Body of a small LED bar for a drone that works in mines at up to 50 °C. There are three bars on each aircraft, 180 a year.

The part holds a circuit board 96 long, 12 wide and 1.6 thick, glued in flat, and has to carry away about 3 W from its back. A clear curved cover, 15 wide over its edges, rests on the part's two long upper edges and is bedded in silicone. A plastic cap slips 14 mm over each end. Its socket is 15.4 wide and 0.2 larger than the bar all round. Once the caps are screwed down, their end walls stand 98 apart. The caps hold the bar, so the part itself needs no fixing.

The load is only the bar's own weight in a 12 g landing, about 2 N, and perhaps a scrape on rock. Keep it light.

The board needs a metal back along its whole length, and the section never changes. That is a profile: 6063 aluminium LED channel, sawn to length, tumbled and anodised. Sawing is the only shaping. A length of 98 has no play between the caps' end walls, and a bar sawn longer pushes the caps outward, where their screw holes give only 0.3 at each end. So the length is 97.5 ±0.3: that leaves 0.2 to 0.8 of play, and the 96 mm board still lies on metal from end to end.

The channel is 15 wide, to match the cover and the caps, and 5.5 high. With walls of 1.2 the inside is 12.6, which leaves the 12 mm board 0.3 on each side for glue and tolerance. The floor is 1.4 thick and touches the whole back of the board, so the heat spreads before it goes to the air.

In still air the bar is too small for 3 W. Its back and sides, 26 mm round and 97.5 long, are about 25 cm² and shed some 15 W/m²K, so it warms by about 80 K, to 130 °C in a 50 °C mine. That is too hot for the LEDs and the plastic caps. In flight the rotors' draught sheds about three times as much, and the rise is some 26 K, to 76 °C. That is still too hot for caps of PETG, which softens from about 70 °C: they must be made of polycarbonate, as the cover is, and the caps' designer is asked for that. And the lamps must be turned down to 0.5 W a bar, a sixth of full power, whenever the rotors stand, which keeps the rise to 13 K and the bar at 63 °C. This is asked of whoever programs the flight controller, which switches the lamps.

The board fills 1.6 of the 4.1 depth, so the rims stand 2.5 above it. They shield the LEDs and give the cover a flat edge to sit on.

Three grooves, 0.35 deep, run along each side of the profile. The wall behind them is still 0.85.

The model, in CadQuery:

```python
"""Lamp channel."""

import cadquery as cq

LAMP_L = 97.5  # sawn within 0.3: the caps' end walls stand 98 apart
LAMP_W = 15
LAMP_FLOOR = 1.4
LAMP_WALL = 1.2
LAMP_RIM = 5.5
LAMP_GROOVES, LAMP_GROOVE_PITCH, LAMP_GROOVE = 3, 1.3, (0.35, 0.6)  # along each side of the channel

grooves = (
    cq.Workplane("YZ", origin=(0, 0, LAMP_RIM / 2))
    .rarray(LAMP_W - LAMP_GROOVE[0], LAMP_GROOVE_PITCH, 2, LAMP_GROOVES)
    .rect(*LAMP_GROOVE)
    .extrude(LAMP_L / 2, both=True)
)

channel = (
    cq.Workplane("XY")
    .box(LAMP_L, LAMP_W, LAMP_RIM, centered=(True, True, False))
    .cut(
        cq.Workplane("XY", origin=(0, 0, LAMP_FLOOR))
        .box(LAMP_L, LAMP_W - 2 * LAMP_WALL, LAMP_RIM, centered=(True, True, False))
    )
    .cut(grooves)
)

result = channel
```
